- Lines one slot of a motor's stator core, between the earthed iron and two coils.
- Datum: shaft axis; x runs outward along the slot's centre line.
- Slot half-width: 1.5 mm at the mouth up to x = 36.2, 4.8 at x = 38.1, 10.1 at x = 57.9. The back rises to a shallow peak at x = 60.6. Corners are R0.8.
- The core is 101.5 mm long. At each end a 1.5 mm plastic plate with the same slot outline lies on it.
- The winding needle works through the 3 mm mouth; a wedge later closes it from inside, resting on the liner.
- Drive pulses reach 650 V; 3 mm of surface is needed from wire to iron at the ends.
- Up to 150 °C, then soaked in resin.
- 36,000 a year.

Every section along the slot is the same, so the liner is a thin extruded channel cut to length. PPSU keeps its strength at 150 °C. At roughly 15 kV/mm, its 0.5 mm wall stands far more than 650 V and costs little copper space.

The channel follows the sides and back of the slot. Its outer bends are R0.9, so they do not foul the R0.8 corners of the iron. At the front each edge turns 2.6 mm along the back of the tooth tip. That hooks the liner in place while the needle works, covers the iron beside the first turns and gives the wedge a seat. It stops about 1.2 mm short of the mouth, leaving the needle's path free.

At 107.5 mm the liner stands 3 mm out of the core at each end, through the end plates, which gives the surface distance asked.

CAD program (CadQuery, mm):

```python
"""Slot liner."""

import math
import cadquery as cq

STACK = 101.5
TEETH = 12
SLOT_ANGLE = 360 / TEETH
TOOTH_WIDTH, TOOTH_NECK, TOOTH_ROOT, SLOT_MOUTH, TOOTH_TIP = 10.5, 38, 58.5, 3, 36.2
SLOT_RADIUS = 0.8
LINER, LINER_BEND, LINER_RETURN, LINER_OVERHANG = 0.5, 0.4, 2.6, 3  # the overhang is the creepage from wire to iron
LINER_LENGTH = STACK + 2 * LINER_OVERHANG


def polar(radius, angle):
    return radius * math.cos(math.radians(angle)), radius * math.sin(math.radians(angle))


def beside_tooth(along, across):
    """A point of the slot that lies on x, given along the next tooth's centre line and across it."""
    (ux, uy), (vx, vy) = polar(along, SLOT_ANGLE / 2), polar(across, SLOT_ANGLE / 2 - 90)
    return ux + vx, uy + vy


def slot_corners(mouth):
    """The outline of the slot that lies on x, open from the radius mouth."""
    side = [(mouth, SLOT_MOUTH / 2), (TOOTH_TIP, SLOT_MOUTH / 2), (*beside_tooth(TOOTH_NECK, TOOTH_WIDTH / 2), SLOT_RADIUS), (*beside_tooth(TOOTH_ROOT, TOOTH_WIDTH / 2), SLOT_RADIUS)]
    return side + [(TOOTH_ROOT / math.cos(math.radians(SLOT_ANGLE / 2)), 0, SLOT_RADIUS)] + [(x, -y, *r) for x, y, *r in side[::-1]]


def liner_path():
    """The liner's outer face, from the back of one tooth tip round the slot to the next."""
    corners = [cq.Vector(*corner[:2]) for corner in slot_corners(0)[1:-1]]
    for end, inner in ((0, 1), (-1, -2)):
        corners[end] = corners[inner] + (corners[end] - corners[inner]).normalized() * LINER_RETURN
    return corners


def inner_path(path):
    """The liner's inner face, one thickness to the right of the path."""
    normals = [(b - a).normalized().cross(cq.Vector(0, 0, 1)) for a, b in zip(path, path[1:])]
    return [
        p + (m + n) * (LINER / (1 + m.dot(n)))
        for p, m, n in zip(path, normals[:1] + normals, normals + normals[-1:])
    ]


def bends(path):
    """Picks the upright edges at the path's corners, without its ends."""
    return lambda edge: any(
        math.hypot(edge.Center().x - p.x, edge.Center().y - p.y) < 0.01 for p in path[1:-1]
    )


outside = liner_path()
inside = inner_path(outside)

liner = (
    cq.Workplane("XY")
    .polyline(outside + inside[::-1])
    .close()
    .extrude(LINER_LENGTH)
)
liner = liner.edges("|Z").filter(bends(outside)).fillet(LINER_BEND + LINER)
liner = liner.edges("|Z").filter(bends(inside)).fillet(LINER_BEND)

result = liner
```
